A laboratory heater-shaker has one knob: turned, it sets temperature, speed and time; pushed, it starts the run. Heights are in mm above the panel, along the shaft.
- Encoder shaft: 6 across, with a flat 1.5 from its axis between height 1.5 and the shaft's end at 8.5.
- Turning takes up to 19 N mm over each of 20 clicks a turn. Pushing takes up to 6.4 N over 0.5 of travel, and the encoder has its own stop.
- A rubber seal, 15 across and 0.5 thick, lies on the panel round the shaft. The knob must not touch it.
- The nearest key's edge is 28 from the axis.
- The knob is fitted by hand from the front and must sit without rattle.
- Wiped with water and 70% ethanol.
- 3,000 a year.

At 21 mm across, the knob needs 19 / 10.5 = 1.8 N at its rim to turn past a click. It is moulded in ABS, with its parting line at the lower rim.

That rim stands 1.5 mm above the panel, so 1 mm remains when the knob is pushed. The body is hollow, with a 1.6 mm wall and a top about 1.8 mm thick, which avoids the sink marks of a solid lump.

An 8.4 mm hub in the middle carries the D-shaped socket, which turns the shaft by its flat. The hub ends at height 2 mm and so stays 1 mm above the seal when pushed.

The socket is 0.02 mm wider than the shaft at its mouth, but its draft of 0.5° leaves it 0.09 mm narrower than the shaft at the shaft's end. By itself it would be loose at the mouth and tight at the end. A slit 1.4 mm wide therefore splits the hub into two springy halves, and a small barb near the mouth presses 0.2 mm onto the flat. That takes out the rattle and holds the knob without screw or glue. Everything draws along the shaft, and the small barb strips off the core.

The part in FreeCAD (millimetres):

```python
"""Knob."""

import FreeCAD as App
import Part
from FreeCAD import Vector
from math import radians, tan

knob_d = 21
knob_z = 1.5
knob_h = 9
key_board_z = -11.5
encoder_d = 6
encoder_flat = 1.5
encoder_tip = key_board_z + 20


def rounds(d, z0, z1, draft):
    """A circle, extruded from z0 to z1: a boss or a hole."""
    h = abs(z1 - z0)
    return Part.makeCone(d / 2, d / 2 - h * tan(radians(draft)), h, Vector(0, 0, z0), Vector(0, 0, z1 - z0))


def prism(points, length):
    """A (y, z) outline, extruded along x and centred on x = 0."""
    corners = [Vector(-length / 2, y, z) for y, z in points]
    return Part.Face(Part.makePolygon(corners + corners[:1])).extrude(Vector(length, 0, 0))


def d_shape(d, flat, z0, z1, draft):
    """A tapered circle with a flat at y = -flat."""
    inset = (z1 - z0) * tan(radians(draft))
    keep = prism([(-flat, z0), (d, z0), (d, z1), (-flat + inset, z1)], 2 * d)
    return rounds(d, z0, z1, draft).common(keep)


top, socket = knob_z + knob_h, knob_z + 0.5
knob = rounds(knob_d, knob_z, top, 3)
rim = [e for e in knob.Edges if abs(e.CenterOfMass.z - top) < 1e-4]
knob = knob.makeFillet(0.6, rim)

face_d = knob_d - 4
knob = knob.cut(rounds(face_d, top, top - 0.5, 5))
knob = knob.fuse(rounds(face_d - 0.9, top - 0.5, top - 0.2, 5)).removeSplitter()
knob = knob.cut(rounds(knob_d - 3.2, knob_z, encoder_tip, 3))
knob = knob.fuse(rounds(8.4, encoder_tip, socket, 1)).removeSplitter()
knob = knob.cut(d_shape(encoder_d + 0.02, encoder_flat + 0.01, socket, encoder_tip, 0.5))  # 6 mm D shaft

# a barb that the slit hub presses 0.2 onto the flat
barb = Part.makeCylinder(0.5, 2, Vector(-1, -encoder_flat - 0.3, socket + 0.8), Vector(1, 0, 0))
knob = knob.fuse(barb).removeSplitter()

# slit, so that the hub springs onto the shaft
slit_w = 1.4
slit_top = slit_w / 2 - (encoder_tip - socket) * tan(radians(1))
slit = prism([(-slit_w / 2, socket), (slit_w / 2, socket), (slit_top, encoder_tip), (-slit_top, encoder_tip)], 10)
knob = knob.cut(slit).removeSplitter()

result = knob
Part.show(result)
```
